In a hand pipe bender, 22 mm copper tube is bent round this stationary part. Datum: pivot axis Z, tube's mid-plane z = 0, X along the tool's centre line.

- Tube centre-line radius: 87 mm. The bend starts 82° from X and runs 93° clockwise.
- A bolt with a 13 mm shank clamps the part between faces at z = −14 and z = +10.
- The frame has a flat face at x = −13, usable to 17 mm either side of the axis, which can stop rotation.
- A swinging arm passes above z = 4.5, out to 33.5 mm radius. Only a 32 mm circle round the axis is free there.
- An outer guide's face passes at 92.6 mm radius.
- Load: 9 kN inward at the bend's start with 1 kN along Z; 5 kN inward further round.
- Damp sites. Yearly need: 5,000.

A curved groove with a light, ribbed back suits pressure die casting, so I choose A380 aluminium. The groove spans about 138°. Staying under 180° lets one slide form it, and it leaves ample length beyond the 93° bend.

- The groove is 22.2 mm wide with its root at 76 mm. Its flanks flare by 5° so that the tube comes out.
- The outside radius is 92 mm, which clears the guide by 0.6 mm.
- A 1 mm ramp eases the groove's start, so no edge marks the tube.
- The web is 6 mm thick and tops out at z = 4, 0.5 mm under the arm. Five 5 mm ribs stiffen it behind.
- The hub is 24 mm long: 9,000/(13 x 24) = 29 MPa on the bolt. Its 23 mm upper end fits the free circle.
- A milled heel at x = −12.7 meets the frame after 0.3 mm and stops rotation.

The model, in CadQuery:

```python
"""Large former."""

from math import acos, asin, cos, degrees, radians, sin, tan

import cadquery as cq


class Large:
    tube, root, outer, rim, rim_r, web_r = 22, 76, 92, 27, 75, 64
    start_x, end_angle, seat_x, notch = 5, -52, -13, (55, 20)
    web, front, back = 4, 10, -14
    label_w, label_arc = 10, 16


GROOVE_PLAY = 0.2
GROOVE_FLARE = 5
LIP_R = 0.7
WEB, DIE_DRAFT, LABEL_ANGLE, LABEL_DEPTH = 6, 1.5, 16, 0.4
RAMP_DEPTH, RAMP_ANGLE = 1, 15  # eases the groove's start
RIBS, WEB_RIB, POCKET_W, POCKET_R, POCKET_FLOOR, POCKET_DRAFT = 5, 5, 5, 2, 1, 3
HUB_D, PAD_D, HEEL_Y, HEEL_PLAY, DIE_STOCK = 26, 23, 22, 0.3, 0.5
PIVOT_BORE = 13.1
PIVOT_CORE = 11.9


def polar(radius, angle):
    return radius * cos(radians(angle)), radius * sin(radians(angle))


def outline(*corners):
    """A polygon through corners (x, y, radius)."""
    points = [c[:2] for c in corners]
    shape = cq.Sketch().polygon(points + points[:1])
    for x, y, radius in corners:
        if radius:
            shape = shape.reset().vertices(cq.NearestToPointSelector((x, y, 0))).fillet(radius)
    return shape.reset()


def slot_arc(radius, middle, span, width, z=0):
    """A round-ended slot along an arc about the origin."""
    inner, outer = radius - width / 2, radius + width / 2
    start, end = middle - span / 2, middle + span / 2
    (start_x, start_y), (start_dx, start_dy) = polar(radius, start), polar(width / 2, start - 90)
    (end_x, end_y), (end_dx, end_dy) = polar(radius, end), polar(width / 2, end + 90)
    return (
        cq.Workplane("XY", origin=(0, 0, z))
        .moveTo(*polar(inner, start))
        .threePointArc(polar(inner, middle), polar(inner, end))
        .threePointArc((end_x + end_dx, end_y + end_dy), polar(outer, end))
        .threePointArc(polar(outer, middle), polar(outer, start))
        .threePointArc((start_x + start_dx, start_y + start_dy), polar(inner, start))
        .close()
    )


def core(wire, top, depth, radius):
    """A core that widens downwards from top, with its upper edge rounded."""
    wide = wire.offset2D(depth * tan(radians(POCKET_DRAFT)))[0]
    sections = [wire.translate(cq.Vector(0, 0, top)), wide.translate(cq.Vector(0, 0, top - depth))]
    return cq.Workplane(obj=cq.Solid.makeLoft(sections, True)).faces(">Z").edges().fillet(radius)


def turned(body, angle):
    return body.rotate((0, 0, 0), (0, 0, 1), angle)


def former_wheel(size):
    groove = (size.tube + GROOVE_PLAY) / 2
    centre, (flank_x, flank_y) = size.root + groove, polar(groove, 90 + GROOVE_FLARE)
    mouth = flank_y + (size.outer - centre - flank_x) * tan(radians(GROOVE_FLARE))
    lip = [(centre + flank_x, flank_y, 0), (size.outer, mouth, LIP_R), (size.outer, size.rim / 2, LIP_R)]
    hub = [(PAD_D / 2 + 0.5, size.web, 3), (PAD_D / 2, size.front, 1)]
    profile = outline(
        *[(x, -z, radius) for x, z, radius in lip[::-1]], *lip,
        (size.rim_r, size.rim / 2, 1), (size.web_r, size.web, 3),
        *hub, (0, size.front, 0), (0, -size.rim / 2, 0),
    ).push([(centre, 0)]).circle(groove, mode="s").reset()
    wheel = cq.Workplane("XZ").placeSketch(profile).revolve(360, (0, 0, 0), (0, 1, 0))
    ramp = cq.Workplane("YZ", origin=(-size.tube / 2, 0, 0)).circle(groove - GROOVE_PLAY).extrude(size.tube)
    ramp = turned(ramp, RAMP_ANGLE).translate((0, centre - RAMP_DEPTH, 0))
    return wheel.cut(turned(ramp, -degrees(asin(size.start_x / size.root))))


def former_outline(size):
    """The flat heel bears on the bracket and keeps the former from turning"""
    heel, far = size.seat_x + HEEL_PLAY - DIE_STOCK, 2 * size.outer
    return outline((heel, HEEL_Y, 1), (heel, -HEEL_Y, 1), (-HEEL_Y / tan(radians(size.end_angle)), -HEEL_Y, 8),
                   (*polar(far, size.end_angle), 0), (far, -size.outer, 0), (far, far, 0), (size.start_x, far, 0), (size.start_x, *size.notch))


def former_sector(size):
    half = cq.Workplane("XY").placeSketch(former_outline(size)).extrude(size.rim, taper=DIE_DRAFT)
    return half.union(half.mirror("XY"))


def former_casting(size):
    first, last = degrees(acos((size.start_x + WEB_RIB / 2) / size.web_r)), size.end_angle + 3
    pitch, under_rim = (first - last) / (RIBS - 1), size.root - WEB - 1

    # the back is cored out between ribs
    inner, outer, half_rib = HUB_D / 2 + POCKET_R, under_rim - POCKET_R, WEB_RIB / 2 + POCKET_R
    inner_lean, outer_lean = degrees(asin(half_rib / inner)), degrees(asin(half_rib / outer))
    bay_outline = (
        cq.Workplane("XY")
        .moveTo(*polar(half_rib / sin(radians(pitch / 2)), pitch / 2))
        .lineTo(*polar(outer, outer_lean))
        .threePointArc(polar(outer, pitch / 2), polar(outer, pitch - outer_lean))
        .close()
    )
    heel_start, heel_end = first, last + 360
    heel_middle = (heel_start + heel_end) / 2
    heel_outline = (
        cq.Workplane("XY")
        .moveTo(*polar(inner, heel_start + inner_lean))
        .lineTo(*polar(outer, heel_start + outer_lean))
        .threePointArc(polar(outer, heel_middle), polar(outer, heel_end - outer_lean))
        .lineTo(*polar(inner, heel_end - inner_lean))
        .threePointArc(polar(inner, heel_middle), polar(inner, heel_start + inner_lean))
        .close()
    )
    bay, heel_bay = [
        core(shape.val().offset2D(POCKET_R)[0], size.web - WEB, -size.back, 1.5)
        for shape in (bay_outline, heel_outline)
    ]

    # each bay goes deeper under the rim
    slot = slot_arc(under_rim, pitch / 2, pitch - degrees((WEB_RIB + POCKET_W - 1) / under_rim), POCKET_W)
    pocket = core(slot.val(), POCKET_FLOOR, size.rim, 2)

    sector = former_wheel(size).intersect(former_sector(size)).cut(heel_bay)
    angles = [last + i * pitch for i in range(RIBS - 1)]
    for angle in angles:
        sector = sector.cut(turned(bay, angle))
    for angle in angles:
        sector = sector.cut(turned(pocket, angle))

    # the hub's end
    hub_end = (
        cq.Workplane("XY", origin=(0, 0, -size.rim / 2))
        .circle(PAD_D / 2)
        .extrude(size.back - DIE_STOCK + size.rim / 2, taper=POCKET_DRAFT)
    )
    # sunk panel for the size
    panel = slot_arc(
        (size.rim_r + size.outer) / 2, LABEL_ANGLE, size.label_arc, size.label_w, size.rim / 2 - LABEL_DEPTH
    ).extrude(2 * LABEL_DEPTH)
    # cored for the pivot
    pivot = cq.Workplane("XY").circle(PIVOT_CORE / 2).extrude(size.rim, taper=-DIE_DRAFT)
    return sector.union(hub_end).cut(panel).cut(pivot).cut(pivot.mirror("XY"))


size = Large

# the hub's end and the heel are machined flat, and the pivot is bored
machined = (
    cq.Workplane("XY")
    .box(2 * size.outer, 4 * size.outer, 2 * size.rim, centered=(False, True, False))
    .translate((size.seat_x + HEEL_PLAY, 0, size.back))
)
bore = cq.Workplane("XY", origin=(0, 0, -size.rim)).circle(PIVOT_BORE / 2).extrude(2 * size.rim)

result = former_casting(size).intersect(machined).cut(bore)
```
